Job: carry a 10.5 kg slide-in battery under a robot's chassis plate. Allow for bumps of 3 g, so 310 N.

Datum: centre of the plate's underside; x forward, y left, z up, in mm.

- The plate has M5 threads at x ±125, y ±60 and ±225.
- The battery is 190 wide, 330 long and 112 high, and enters from the left. It runs between two guides that reach out to x = ±107.5.
- The guides take M4 screws from below at x ±101.5, y −140, 0 and 130. A stop takes them at x −60, 0 and 60, y −181.
- Side skirts have flanges that lie against the tray's underside at z = −125. M3 screws come up through them at (±102, ±234) and need threads here.
- Wheels sweep to |x| = 142; body walls stand at |y| = 248.

Indoor use, 40 a year.

The battery enters along y, so the tray can be a plain hat section, open at both ends. Aluminium 5052-H32, 2 mm thick, is laser-cut, bent four times and powder coated.

The section is 224 mm wide outside and 125 mm deep. Its floor is flat to x = ±108, where the bends' inner radius begins, so the guides at 107.5 lie flat. Above the battery 11 mm stays free. Flanges of 22 mm reach out to x = ±134, under the chassis threads and 8 mm clear of the wheels. The tray is 492 mm long, 2 mm short of each body wall.

With 310 N on the battery's 190 mm width, a 220 mm span bends with 9.7 N m. Over 330 mm of floor that makes 44 MPa, far below the sheet's yield.

Guides and stop get 4.5 mm clearance holes. The skirts' screws get M3 clinch nuts in 4.2 mm holes, since 2 mm of aluminium is too thin for a good thread.

The model, in CadQuery:

```python
"""Battery tray. Here z = 0 is the ground under the robot; the chassis plate's underside, the brief's datum, is at z = 237."""

import cadquery as cq

BODY_W = 500
SHELL_T = 2
EDGE_BREAK = 0.3
SKIRT_Z = 110
DECK_SCREW_IN = 15
SKIRT_SCREW_X = 102
CHASSIS_Z = 237
TRAY_HALF, TRAY_W, TRAY_T, TRAY_LIP = 112, 492, 2, 22
TRAY_Z = SKIRT_Z + SHELL_T
TRAY_SCREWS = [(sx * 125, y) for sx in (1, -1) for y in (-225, -60, 60, 225)]
BATTERY = (190, 330, 112)
BATTERY_PLAY = 0.5
GUIDE_W = 12
GUIDE_SCREWS_Y = (-140, 0, 130)
BACKSTOP_SCREWS = [(x, -181) for x in (-60, 0, 60)]
CLEAR = {3: 3.4, 4: 4.5, 5: 5.5, 6: 6.6, 8: 9, 10: 11}
CLINCH = {3: (4.2, 6.3, 1.5), 4: (5.4, 7.9, 2)}  # hole, across, height

SKIRT_SCREWS = [(sx * SKIRT_SCREW_X, sy * (BODY_W / 2 - DECK_SCREW_IN - 1)) for sx in (1, -1) for sy in (1, -1)]
GUIDE_X = BATTERY[0] / 2 + BATTERY_PLAY
GUIDE_SCREWS = [(side * (GUIDE_X + GUIDE_W / 2), y) for side in (1, -1) for y in GUIDE_SCREWS_Y]

t, x, top = TRAY_T, TRAY_HALF, CHASSIS_Z
half = (
    cq.Workplane("XZ")
    .workplane(offset=-TRAY_W / 2)
    .moveTo(0, TRAY_Z)
    .lineTo(x - 2 * t, TRAY_Z)
    .tangentArcPoint((x, TRAY_Z + 2 * t), relative=False)
    .lineTo(x, top - 2 * t)
    .tangentArcPoint((x + t, top - t), relative=False)
    .lineTo(x + TRAY_LIP, top - t)
    .lineTo(x + TRAY_LIP, top)
    .lineTo(x + t, top)
    .tangentArcPoint((x - t, top - 2 * t), relative=False)
    .lineTo(x - t, TRAY_Z + 2 * t)
    .tangentArcPoint((x - 2 * t, TRAY_Z + t), relative=False)
    .lineTo(0, TRAY_Z + t)
    .close()
    .extrude(TRAY_W)
)
tray = half.mirror("YZ", union=True)

# The rims of both skins, without the short upright edges at the lips' corners
tray = (
    tray.edges("<X or >X or <Y or >Y")
    .filter(lambda e: e.Length() > 1.5 * t)
    .chamfer(EDGE_BREAK)
)

tray = (
    tray.copyWorkplane(cq.Workplane("XY", origin=(0, 0, top)))
    .pushPoints(TRAY_SCREWS)
    .hole(CLEAR[5])
    .pushPoints(GUIDE_SCREWS + BACKSTOP_SCREWS)
    .hole(CLEAR[4])
    .pushPoints(SKIRT_SCREWS)
    .hole(CLINCH[3][0])
)

result = tray
```
